Tools are bolted to a robot's last axis through this piece, and customers change them often. Its outer face must follow ISO 9409-1-125-6-M10: 160 h8 outside, an 80 H7 centring bore, six M10 and a 10 H7 pin hole on a 125 circle. Behind it turns a reducer with a 50 mm recess, 5 deep, and twelve M8 threads on a 100 circle. A 41 x 3 O-ring lies in the recess's floor, in a groove 1.3 deep, and has to keep the oil in. The tool face may lie up to 20 mm ahead of the reducer's face. The reducer's oil must drain through the middle, and a 6 mm hardened zeroing pin sits in the rim, 10 mm behind the tool face and 45° anticlockwise from the pin hole, seen from the tool. It carries 210 kg and peaks of 1,900 N m; 1,500 are made a year.

Frequent tool changes wear threads, so the piece is 42CrMo4 steel, turned from bar. The body is 16 mm thick, which gives the M10 threads 1.6 diameters of length and keeps the load close to the wrist.

A 4 mm spigot centres it in the reducer's recess. Its flat end leaves 2.3 mm for the O-ring's 3 mm cord, a squeeze of 23%. The twelve M8 screws have to share the face with the tool, so their heads sink into counterbores 9 deep. That puts them 1 mm under the face and leaves 7 mm of steel below them. They are turned 15° from the M10 holes, with about 7 mm of metal between.

The 80 bore is only 8 mm deep. The 12 mm of steel left behind it holds an M16 fine thread for the drain plug.

The model, in CadQuery:

```python
"""Tool flange. z = 0 is the end of its spigot; the reducer's face lies at z = 4 and the tool face at z = 20.

A6 is the robot's last axis. FLANGE_OUT, A6_FACE and A6_MARK are counted along it from the middle of the wrist."""

import cadquery as cq

FLANGE_OUT = 215
PILOT_PLAY = 0.01  # comes off the spigot
BREAK = 0.5
CLEAR = {8: 9}

PLUG_THREAD = 16
NOTCH_D = 6
NOTCH_LENGTH = 12
NOTCH_PROUD = 1

RECESS = 50  # centres the carrier
CARRIER_BOLTS = (100, 12, 15)  # circle, count, first angle
SPIGOT = 4
A6_FACE = 199
A6_MARK_ANGLE = 45
A6_MARK = A6_FACE + 6
FLANGE_THICK, FLANGE_D, FLANGE_BORE, FLANGE_CIRCLE = FLANGE_OUT - A6_FACE, 160, 80, 125
FLANGE_BORE_DEPTH = 8
FLANGE_LENGTH = SPIGOT + FLANGE_THICK

spigot = (
    cq.Workplane("XY")
    .circle((RECESS - PILOT_PLAY) / 2)
    .extrude(SPIGOT)
    .faces("<Z").edges()
    .chamfer(BREAK)
)

flange = (
    cq.Workplane("XY", origin=(0, 0, SPIGOT))
    .circle(FLANGE_D / 2)
    .extrude(FLANGE_THICK)
    .edges("%CIRCLE")
    .chamfer(BREAK)
    .faces(">Z")
    .workplane(origin=(0, 0, FLANGE_LENGTH))
    .hole(FLANGE_BORE, FLANGE_BORE_DEPTH)
    .faces(">Z")
    .edges(cq.selectors.RadiusNthSelector(0))
    .chamfer(BREAK)
    .union(spigot)
)

# flange_plugs: drains A6
flange = flange.faces(">Z").workplane(origin=(0, 0, FLANGE_LENGTH)).hole(PLUG_THREAD)

# flange_threads
flange = (
    flange.faces(">Z")
    .workplane(origin=(0, 0, FLANGE_LENGTH))
    .polarArray(FLANGE_CIRCLE / 2, 30, 360, 6)
    .hole(10)
)

# flange_pin_hole
flange = (
    flange.faces(">Z")
    .workplane(origin=(0, 0, FLANGE_LENGTH))
    .pushPoints([(FLANGE_CIRCLE / 2, 0)])
    .hole(10, 10)
)

# flange_fixing
circle, count, first = CARRIER_BOLTS
flange = (
    flange.faces(">Z")
    .workplane(origin=(0, 0, FLANGE_LENGTH))
    .polarArray(circle / 2, first, 360, count)
    .cboreHole(CLEAR[8], 14, 9)
)

flange_notch = (
    cq.Workplane("YZ", origin=(FLANGE_D / 2 + NOTCH_PROUD - NOTCH_LENGTH, 0, FLANGE_LENGTH + A6_MARK - FLANGE_OUT))
    .circle(NOTCH_D / 2)
    .extrude(NOTCH_LENGTH)
    .rotate((0, 0, 0), (0, 0, 1), A6_MARK_ANGLE)
)

result = flange.cut(flange_notch)
```
